Two straps hold a 6.8 kg battery down on a sheet tray in a rover, but they don't stop it sliding lengthwise. One of these pieces stands at each end.

- Battery: 360 long, 200 wide, 130 high, with upright corners rounded to 8 mm.
- Threads in the tray: M4, 16.5 mm beyond each end of the battery, 40 mm either side of its centreline.
- Free tray beyond each end: 32 mm.
- The battery must drop in from above without force; 1 mm of total end play is allowed.
- Load: the rover may slip off a block. Take 3 g along the battery, 6.8 × 9.81 × 3 = 200 N.
- 4 pieces a year.

A plain angle does this: laser-cut from 2.28 mm 5052 sheet and bent once with a 3 mm inside radius. It needs no tool of its own.

The upright is 40 mm high and 120 mm long, so it bears on the flat of the battery's end and stays off the rounded corners. It stands 0.5 mm from the battery, which gives the 1 mm of total play.

If all 200 N acts at the top edge, the root sees 200 × 38 = 7,600 N mm. The section modulus is 120 × 2.28² / 6 = 104 mm³, so the stress is 73 MPa, well below yield for this sheet.

The foot points away from the battery and is 26 mm long, inside the free 32. Its two 4.5 mm holes lie 10 mm short of the foot's end, so tipping pulls the screws with 200 × 40 / 10 = 800 N, shared by two.

CAD program (CadQuery, mm):

```python
"""Battery chock."""

import cadquery as cq

CLEAR = {3: 3.4, 4: 4.5, 5: 5.5, 6: 6.6, 8: 9, 10: 11, 12: 13.5}
TRAY_T = 2.28
both = lambda *values: [s * v for v in values for s in (-1, 1)]
TRAY_BEND = 3
CHOCK_L, CHOCK_H, CHOCK_FOOT, CHOCK_HOLES = 120, 40, 26, [(16, y) for y in both(40)]  # an angle stops each end of the battery

angle = (
    cq.Workplane("XZ")
    .polyline([(0, 0), (CHOCK_FOOT, 0), (CHOCK_FOOT, TRAY_T), (TRAY_T, TRAY_T), (TRAY_T, CHOCK_H), (0, CHOCK_H)])
    .close()
    .extrude(CHOCK_L / 2, both=True)
)
angle = angle.edges("|Y").edges("<X and <Z").fillet(TRAY_BEND + TRAY_T)
angle = angle.edges("|Y").edges(cq.selectors.NearestToPointSelector((TRAY_T, 0, TRAY_T))).fillet(TRAY_BEND)

holes = cq.Workplane("XY").pushPoints(CHOCK_HOLES).circle(CLEAR[4] / 2).extrude(TRAY_T)

result = angle.cut(holes)
```
